Four rubber dampers under a drone's nose carry this part, and the camera's pan motor and a downward rangefinder hang from it. Take the pan axis as datum, x across and y to the rear. The dampers have M3 threads at (±32, ±22), and the pan motor has two M2.5 threads at (±12, 0). The rangefinder is 22 mm wide across and 40 mm long, with M3 threads 14 mm ahead of and behind its middle. It may sit on either side, but the camera's bracket sweeps a circle of 80 mm radius at its level. Leads of both units pass up through the part. The camera unit weighs about half a kilogram and works in spray. Sixty are built a year.

Everything bolts to one level, so a flat plate is enough: 2 mm 5052 sheet, laser-cut with all its holes.

The bracket's swing decides the width. Half the rangefinder is 11 mm, so its middle must be more than 91 mm from the axis. I put it at x = 94, y = 8, which leaves 3 mm to the swept circle. The plate therefore reaches 108 mm to each side. Its outline is the same on both sides, so the empty side balances part of the plate's own weight on the dampers, though not the rangefinder's.

From front to rear it measures 62 mm, enough to reach around the dampers and the rangefinder's screws. The front corners are cut off at an angle and all corners have 4 mm radii.

M3 screws get 3.4 mm holes and M2.5 screws 2.9 mm. Two 12 mm holes, on the pan axis and over the rangefinder, take the leads and their rubber grommets.

CAD program (CadQuery, mm):

```python
"""Gimbal plate."""

import cadquery as cq

CLEAR = {2.5: 2.9, 3: 3.4, 4: 4.5, 5: 5.5, 6: 6.6}  # ISO 273 clearance holes


def both(points):
    """The points and their mirror images across the centre line."""
    return [(s * x, y) for x, y in points for s in (1, -1)]


def closed(half):
    """A symmetric outline from its right half."""
    return [*half, *[(-x, y) for x, y in reversed(half)]]


PLATE_T = 2
GIMBAL_DAMPERS = both([(32, 22), (32, -22)])
GIMBAL_PLATE = [(88, -30), (108, -14), (108, 32)]
RANGEFINDER_AT = (94, 8)
PAN_MOTOR = (40, 14, 12)
GIMBAL_WAY = 12


def motor_holes(motor):
    return both([(motor[2], 0)])


RANGEFINDER_HOLES = [(RANGEFINDER_AT[0], RANGEFINDER_AT[1] + s * 14) for s in (1, -1)]

plate = (
    cq.Workplane("XY")
    .polyline(closed(GIMBAL_PLATE))
    .close()
    .extrude(PLATE_T)
    .edges("|Z")
    .fillet(4)
    .faces(">Z")
    .workplane(origin=(0, 0, 0))
    .pushPoints(GIMBAL_DAMPERS + RANGEFINDER_HOLES)
    .hole(CLEAR[3])
    .pushPoints(motor_holes(PAN_MOTOR))
    .hole(CLEAR[2.5])
    .pushPoints([(0, 0), RANGEFINDER_AT])
    .hole(GIMBAL_WAY)
)

result = plate
```
